Two light strips shine through the curved nose panel of a robot, one each side. We want one lens design for both, so 2,000 a year.

The panel is a cylinder about the robot's vertical axis, 277 mm outside radius and 3 mm thick. Each window is a round-ended slot cut straight along x (forward), not square to the skin. It is centred at y = 141 mm and measures 126 x 12 mm at x = 170, narrowing forward by 1 degree on every side. Behind it, a reflector with a 20 mm high mouth meets the panel's inner face.

The lens should finish flush outside, keep dust out and stay put under a 50 N thumb. No screws may show. It must survive knocks from parcels and shoes at 5 to 40 °C.

A lens at shoe height must pass light and take knocks, so it is polycarbonate, and its curved shape calls for moulding.

The window runs straight along x, and the lens follows it with 0.15 mm less on each side. The same 1 degree taper that narrows the window serves as draft, so the mould opens along x with no slides. The front face has the panel's 277 mm radius and lies flush.

At the back a 1.2 mm flange stands out 3 mm all round. It is glued against the panel's inner face, seals the gap and fits within the reflector's 20 mm mouth. A thumb pushes the flange off its glue: 50 N on about 970 mm² is 0.05 MPa.

The lens is symmetrical about its mid-height. Turned over, it fits the other side, and one mould makes both.

The model, in CadQuery:

```python
"""Front lens."""

import cadquery as cq

DRAFT = 1
WALL = 3
PANEL_R = 277
STRIP_Y, STRIP_L, STRIP_H = 141, 124, 10  # light strips of the nose
LENS_RIM, LENS_FLANGE = 3, 1.2


def strip_window(grow):
    """The window of a light strip in the nose; it narrows forward."""
    return (
        cq.Workplane("YZ", origin=(170, STRIP_Y, 0))
        .slot2D(STRIP_L + 2 + 2 * grow, STRIP_H + 2 + 2 * grow)
        .extrude(115, taper=DRAFT)
    )


def band(inner, outer, height):
    """A ring about z = 0, its half section lying aft."""
    return (
        cq.Workplane("XZ")
        .moveTo(-(inner + outer) / 2, 0)
        .rect(outer - inner, height)
        .revolve(360, (0, 0, 0), (0, 1, 0))
    )


inner = PANEL_R - WALL
flange = strip_window(LENS_RIM).intersect(band(inner - LENS_FLANGE, inner, 40))
lens = (
    strip_window(-0.15)
    .intersect(band(inner - LENS_FLANGE / 2, PANEL_R, 40))
    .union(flange)
)

result = lens
```
